- Need: 400 a year, one for each geared actuator.
- Spreads the force of six screws over the boss of a thin steel gear cup, so that the cup drives its shaft by friction. Peak torque is 100 N m.
- Datum: the boss's rear face and the axis.
- Boss: 40 mm outside, 20 mm bore, 4 mm thick.
- The shaft's 19.98 mm pilot stands 2 mm out of the boss.
- Screws: M5 x 12 with 8.5 mm heads, on a 30 mm circle every 60 degrees, 9 kN each. The shaft's threads are 6.2 mm deep, and at least 5 mm must engage.
- A 5 mm locating pin on the same circle, midway between two screws, ends 0.2 mm below the datum and must not work out.
- Free depth behind the datum, screw heads included: 9 mm.
- Runs in grease.

The screws settle the thickness. Of their 12 mm, 4 pass the boss and at least 5 must hold in the shaft, which leaves 3 mm. All of it is used, for stiffness between the heads.

Under each head, 9 kN on a ring of 8.5 by 5.5 mm is about 270 MPa. That is close to the yield of common aluminium alloys, so the ring is C45, turned from bar, parted, faced and drilled.

The outside matches the 40 mm boss. The 20.2 mm bore slips over the pilot, which holds the ring roughly central while the screws go in. Six 5.5 mm holes pass the M5 screws. There is no hole at the pin, so the ring's face shuts it in. The outer edge facing the cup has a 1 mm radius; the other turned edges are broken by 0.3 mm.

The part in FreeCAD (millimetres):

```python
"""Clamp ring."""

import math
import FreeCAD as App
import Part
from FreeCAD import Vector

EDGE = 0.3  # broken edge
CLEAR = {2: 2.4, 3: 3.4, 4: 4.5, 5: 5.5}
BOSS_D = 40
BOSS_BORE = 20
CUP_PCD = 30
CUP_ANGLES = range(30, 360, 60)
CLAMP_T = 3


def C(size):
    return "chamfer", size


def R(size):
    return "radius", size


CLAMP_SECTION = [(BOSS_BORE + 0.2, 0, C(EDGE)), (BOSS_D, 0, R(1)), (BOSS_D, CLAMP_T, C(EDGE)), (BOSS_BORE + 0.2, CLAMP_T, C(EDGE))]


def polar(r, angle):
    return r * math.cos(math.radians(angle)), r * math.sin(math.radians(angle))


def half_section(section):
    """The face that a turned piece is revolved from; its corners are square."""
    points = [Vector(d / 2, 0, z) for d, z, _ in section]
    edges = []
    for i, (_, _, (kind, size)) in enumerate(section):
        point = points[i]
        following = (i + 1) % len(section)
        back = (points[i - 1] - point).normalize()
        ahead = (points[following] - point).normalize()
        start = point + back * size
        end = point + ahead * size
        if kind == "chamfer":
            edges.append(Part.LineSegment(start, end).toShape())
        else:
            middle = point + (back + ahead) * (size * (1 - math.sqrt(0.5)))
            edges.append(Part.Arc(start, middle, end).toShape())
        next_size = section[following][2][1]
        edges.append(Part.LineSegment(end, points[following] - ahead * next_size).toShape())
    return Part.Face(Part.Wire(edges))


def bolt_circle(pcd, angles, z):
    """Places on a face at height z."""
    return [Vector(*polar(pcd / 2, a), z) for a in angles]


ring = half_section(CLAMP_SECTION).revolve(Vector(0, 0, 0), Vector(0, 0, 1), 360)
holes = [
    Part.makeCylinder(CLEAR[5] / 2, CLAMP_T + 2, place + Vector(0, 0, 1), Vector(0, 0, -1))
    for place in bolt_circle(CUP_PCD, CUP_ANGLES, CLAMP_T)
]

result = ring.cut(holes)
Part.show(result)
```
